In a toggle clamp one cross pin joins the piston rod to two links and is guided in a straight track. Positions are from the middle of the pin.
- Rod end: a bush of 12.70 mm bore, 7.5 mm long, in the middle.
- Links: one each side, 3.85 mm thick, eyes of 12.7 mm, centred 5.8 mm out.
- Track: a groove in each of two plates, 9.5 mm wide and 6.5 mm deep, its mouth chamfered 0.3 mm. The plates' inner faces are 7.95 mm out.
- The links turn on the pin while it slides 38 mm along the grooves.
- Across the grooves the links push with 4.3 kN in clamping and 13.3 kN at worst.
- Play in the track should be no more than 0.06 mm.
- The track is open to dust and is greased by hand.

Round ends would touch the groove on a line. The pin therefore has two flats at each end, 9.44 mm apart, which bear on about 38 mm² a side. At worst that is 6,650 / 38 = 175 MPa, and in clamping 57 MPa.

The middle stays round at 12.67 mm over 15.5 mm, just inside the gap between the plates, to carry the bush and both links. The overall length of 28 mm leaves 0.9 mm between the groove floors.

Bending is greatest under the links: 6.65 kN × 5.1 mm = 34 N m, or 170 MPa in the round section. 100Cr6, hardened through, takes that and resists wear on the flats as well as the round. The pin is turned, its flats are milled, and both are ground after hardening.

Each flat has a grease pocket 0.4 mm deep. It lies across the direction of sliding, so every stroke wipes grease over the track.

The model, in CadQuery:

```python
"""Slide pin."""

import cadquery as cq

LEAD = 0.5  # chamfer at the pin's ends
GAP = 15.9  # between the plates' inner faces
PIN_BORE = 12.7
PIN_PLAY = 0.03
TRACK_PLAY = 0.06
PIN_D = PIN_BORE - PIN_PLAY  # the round middle, in the bush and the links
TRACK_W = 9.5
SLIDE_PIN_L, SLIDE_PIN_FLATS, SLIDE_PIN_BODY = 28, TRACK_W - TRACK_PLAY, GAP - 0.4
POCKET_D, POCKET_DEPTH, POCKET_L = 2, 0.4, 4.5  # grease pockets in the slide pin's flats

pin = cq.Workplane("XY").circle(PIN_D / 2).extrude(SLIDE_PIN_L / 2, both=True)
# two flats at each end slide in the tracks
pin = pin.cut(
    cq.Workplane("XZ")
    .rarray(SLIDE_PIN_FLATS + PIN_D, SLIDE_PIN_BODY + PIN_D, 2, 2)
    .rect(PIN_D, PIN_D)
    .extrude(PIN_D / 2, both=True)
)
pin = pin.faces("<Z or >Z").edges().chamfer(LEAD)
# a grease pocket in each flat, across the way that it slides
for end in ("<Z", ">Z"):
    pin = (
        pin.faces(end)
        .workplane(origin=(0, 0, 0))
        .rarray(SLIDE_PIN_FLATS + POCKET_D - 2 * POCKET_DEPTH, 1, 2, 1)
        .circle(POCKET_D / 2)
        .cutBlind(-POCKET_L)
    )

result = pin
```
